A pipe camera's distance counter sits beside an upright tube of the frame, and this part joins the two. The counter must come off by hand for cleaning.

- Datum: the rod's axis at the measuring wheel. X runs back along the rod, Y away from the tube, Z up.
- Tube: 22 mm across, its near side at Y = -49, its top leaning 17 degrees toward -X. Two M5 bolts pass through it along Y, at X, Z = -26.8, -7.3 and -23.2, -18.7, with their nuts on this part.
- Counter: flat underside at Z = -31, Y from -18 to 18, X from -54 to 48. It has an M5 thread at X, Y = -44, 5 and a 4.2 mm locating hole at -25, 3.
- The sensor's box ends at Z = -0.6 above. Its cable gland, 13 mm across, hangs down at X = 0, Y = -41.5.
- Load: 150 N along X on the rod.
- Splashed with dirty water; 500 a year.

An upright face and a level seat at right angles make this an angle of folded sheet. I cut it by laser from 304 and fold it once, with a 3 mm inside radius.

The push sets the thickness. It acts 47.5 mm from the upright leg and twists it with 7,100 N mm. In a leg 39 mm wide that is 61 MPa of shear at 3 mm, but 137 MPa at 2 mm, where 304 begins to yield.

The upright leg stops at Z = -1.5, just under the sensor's box. The part spans X = -54 to -15, well clear of the cable gland. The lower nut stands above the fold, so it seats on flat metal.

The shelf runs under the counter's full width. It has a 5.5 mm hole for a hand knob's stud and a 4 mm hole for a pressed pin. The pin keeps the counter from turning, so one knob is enough.

The part in CadQuery (millimetres):

```python
"""Counter bracket."""

import math
import cadquery as cq

TUBE = 22
COUNTER_PITCH = 17
COUNTER_OFF = 60
BOLT_GAP = 12
BOLT_HOLE = 5.3
BOLT_AT = (-25, -13)
COUNTER_HALF, COUNTER_LOW = 18, -31
SHELF_T, SHELF_X, SHELF_TOP = 3, (-54, -15), -1.5
SHELF_KNOB, SHELF_PIN = (-44, 5), (-25, 3)
SIDES = (-1, 1)


def sin(angle):
    return math.sin(math.radians(angle))


def cos(angle):
    return math.cos(math.radians(angle))


SHELF_Y = TUBE / 2 - COUNTER_OFF  # the bracket's face on the front post
BOLT_HOLES = [(BOLT_AT[0] - s * BOLT_GAP / 2 * sin(COUNTER_PITCH), BOLT_AT[1] + s * BOLT_GAP / 2 * cos(COUNTER_PITCH)) for s in SIDES]

bottom = COUNTER_LOW - SHELF_T
bend_y, bend_z = SHELF_Y + 2 * SHELF_T, bottom + 2 * SHELF_T  # the bend's centre

bracket = (
    cq.Workplane("YZ", origin=(SHELF_X[0], 0, 0))
    .moveTo(SHELF_Y, SHELF_TOP)
    .lineTo(SHELF_Y, bend_z)
    .tangentArcPoint((bend_y, bottom), relative=False)
    .lineTo(COUNTER_HALF, bottom)
    .lineTo(COUNTER_HALF, COUNTER_LOW)
    .lineTo(bend_y, COUNTER_LOW)
    .tangentArcPoint((SHELF_Y + SHELF_T, bend_z), relative=False)
    .lineTo(SHELF_Y + SHELF_T, SHELF_TOP)
    .close()
    .extrude(SHELF_X[1] - SHELF_X[0])
    .edges("(|Y and >Z) or (|Z and >Y)")
    .fillet(4)
)

bracket = bracket.cut(
    cq.Workplane("XZ", origin=(0, SHELF_Y + SHELF_T, 0))
    .pushPoints(BOLT_HOLES)
    .circle(BOLT_HOLE / 2)
    .extrude(SHELF_T)
)
for place, d in ((SHELF_KNOB, 5.5), (SHELF_PIN, 4)):
    bracket = bracket.cut(
        cq.Workplane("XY", origin=(*place, bottom)).circle(d / 2).extrude(SHELF_T)
    )

result = bracket
```
